This is the fixed half of a small brushless motor for a quadcopter: it carries the winding and guides the rotor. 12,000 a year. Heights are from the face that sits on the aircraft's arm.

- Arm: 3 mm thick, with four M2 x 6 screws from below on a 12 mm circle and a 6.5 mm hole in the middle. It covers the whole underside of the motor but for the screws' slots, which run out to 11 mm from the axis, and four 3 mm air holes between them: two 9.5 mm from the axis, in line with the leads, and two 7.5 mm from it, across them.
- Two bearings, 5 mm outside and 2.5 mm wide, with flanges 6.2 x 0.6 mm. One flange bears up against height 0, the other down on height 11.7.
- Wound stator: 7 mm bore, iron from 5.7 to 11.7. Its wires hang down to 4.1, outside a 9.8 mm circle.
- The rotor's rim, 23 mm across, turns down to 4.1.
- Three leads of 1.6 mm leave side by side between two screws.
- Loads: 3 N of lift, 0.05 N m of torque.
- Air must pass through to cool the winding. Dry outdoor use.

Two bearings have to share one axis, so both seats are one straight bore, made in one chucking. The base is turned from aluminium 6061-T6, which is light and carries heat from the winding to the air; the vents and threads are then milled.

The bore is 4.99 mm, a light press on the 5 mm bearings. The flanges stop them at each end, and the lower one takes the lift. The tube round it is 6.96 mm across and leaves a thin film for adhesive in the stator. At 0.05 N m the film sees 14 N over 132 mm², about 0.1 MPa.

A shoulder 8.6 mm across sets the stator at 5.7 mm. The flange below is 3.2 mm thick: enough for 3 mm of screw, and 0.9 mm clear of both wires and rotor.

Curved vents 3.2 mm wide let air through from the arm's 3 mm holes, which they overlap by 1.9 mm or more. The one on the leads' side opens into a notch 5.6 mm wide, which passes three leads side by side.

The part in build123d (millimetres):

```python
"""Motor base."""

from math import cos, radians, sin
from build123d import *

MOTOR_PCD = 12
MOTOR_D = 23
BASE_T, TUBE_D, SEAT_D = 3.2, 7, 8.6
BASE_VENT_R, BASE_VENT_W, BASE_VENT_SPAN = 8.3, 3.2, 36
LEAD_NOTCH_L = 8.2
LEAD_NOTCH_W = 5.6
LEAD_NOTCH_X = -5
STATOR_H = 6
STATOR_Z = 5.7
TUBE_TOP = STATOR_Z + STATOR_H
BEARING_D = 5
BEARING_BORE = BEARING_D - 0.01  # a light press
GLUE = 0.02
MOTOR_HOLES = [(MOTOR_PCD / 2 * cos(radians(a)), MOTOR_PCD / 2 * sin(radians(a))) for a in (45, 135, 225, 315)]


def kidney(radius, width, span):
    """A curved slot about the origin, centred on +x."""
    with BuildSketch() as slot:
        with BuildLine(mode=Mode.PRIVATE) as path:
            CenterArc((0, 0), radius, -span / 2, span)
        SlotArc(path.edges()[0], width)
    return slot.sketch


with BuildPart() as base:
    with BuildSketch(Plane.XZ):
        bore, rim, tube = BEARING_BORE / 2, MOTOR_D / 2, TUBE_D / 2 - GLUE
        Polygon((bore, 0.2), (bore + 0.2, 0), (rim - 0.5, 0), (rim, 0.5), (rim, BASE_T), (SEAT_D / 2, BASE_T), (SEAT_D / 2, STATOR_Z), (tube, STATOR_Z),
                (tube, TUBE_TOP - 0.3), (tube - 0.3, TUBE_TOP), (bore + 0.2, TUBE_TOP), (bore, TUBE_TOP - 0.2), align=None)
    revolve(axis=Axis.Z)
    with BuildSketch():
        with PolarLocations(0, 4):
            add(kidney(BASE_VENT_R, BASE_VENT_W, BASE_VENT_SPAN))
        with Locations(*MOTOR_HOLES):
            Circle(1)
        with Locations((LEAD_NOTCH_X - LEAD_NOTCH_L / 2, 0)):
            RectangleRounded(LEAD_NOTCH_L, LEAD_NOTCH_W, BASE_VENT_W / 2)
    extrude(amount=BASE_T, mode=Mode.SUBTRACT)

result = base.part
```
